On each side of the robot's bays, the arms of two sliding doors pass through one tall gap. We want a thin upright between them, so that the gap reads as two neat slots. It carries nothing but itself.

Distances are outward from the frame plate's outer face, and heights are from the floor. The inner door's arm comes out to 13.5 mm, and the outer door's arm begins at 18.8. Both arms sweep heights from 344 to 782. Two spacers, 6 across, end at 15.0, at heights of 262 and 872, each on the line of an M3 screw. The edge of the inner door passes 7.5 ahead of that line. The gap to be divided runs from 250 to 897.

Guests see this part and may touch it. Quantity: 6,000 a year.

Between the arms there is 5.3 mm, so the divider has to be thin and straight. I use round-edged S235 strip, 11.1 × 1.9, sawn to 626, drilled in a jig, deburred at the sawn ends and the holes, and powder coated. The long edges come rounded by 0.5, so a finger meets no burr.

Standing on the spacers, it leaves 1.5 to the inner arm and 1.9 to the outer one, less the powder. Its front edge stays 1.9 behind the inner door's. It reaches from 254 to 880, so 4 of the gap at the foot and 17 at the top stay undivided; the cabinet's roof plate crosses the gap at 881.

It is held only near its ends, at 262 and 872. A screw in the middle would stand in the arms' way, as they sweep from 344 to 782.

The price is a free span of 610. With its ends clamped flat on the spacers, a push of 1 N at mid-height bends the strip by 1 × 610³ / (192 × 210,000 × 6.35), or about 0.9 mm. So 2 N, still a light touch, is enough to reach the inner arm. With loose screws the strip bends by up to 3.5 mm for 1 N, and that alone touches an arm. It divides the view; it doesn't guard the slot.

The part in build123d (millimetres):

```python
"""Slot divider. The strip between the two doors' slots.

Drawn lying down: y runs along its height, with y = 0 at 567 from the floor; z = 0 is the face on the spacers, 15.0 out from the frame plate.
"""

from build123d import *

CLEAR = {3: 3.4, 4: 4.5, 5: 5.5, 6: 6.6}  # ISO 273 medium clearance holes
SHEET = 1.9
JAMB_SCREW_Z = (262, 567, 872)
JAMB_L = 626
DIVIDER = (11.112, SHEET, 0.5)  # round-edged steel strip of 7/16 inch: width, thickness, edge radius

with BuildPart() as divider:
    with BuildSketch(Plane.XZ):
        RectangleRounded(*DIVIDER, align=(Align.CENTER, Align.MIN))
    extrude(amount=JAMB_L / 2, both=True)
    with Locations(*[(0, z - JAMB_SCREW_Z[1]) for z in JAMB_SCREW_Z[::2]]):
        Hole(CLEAR[3] / 2)

result = divider.part
```
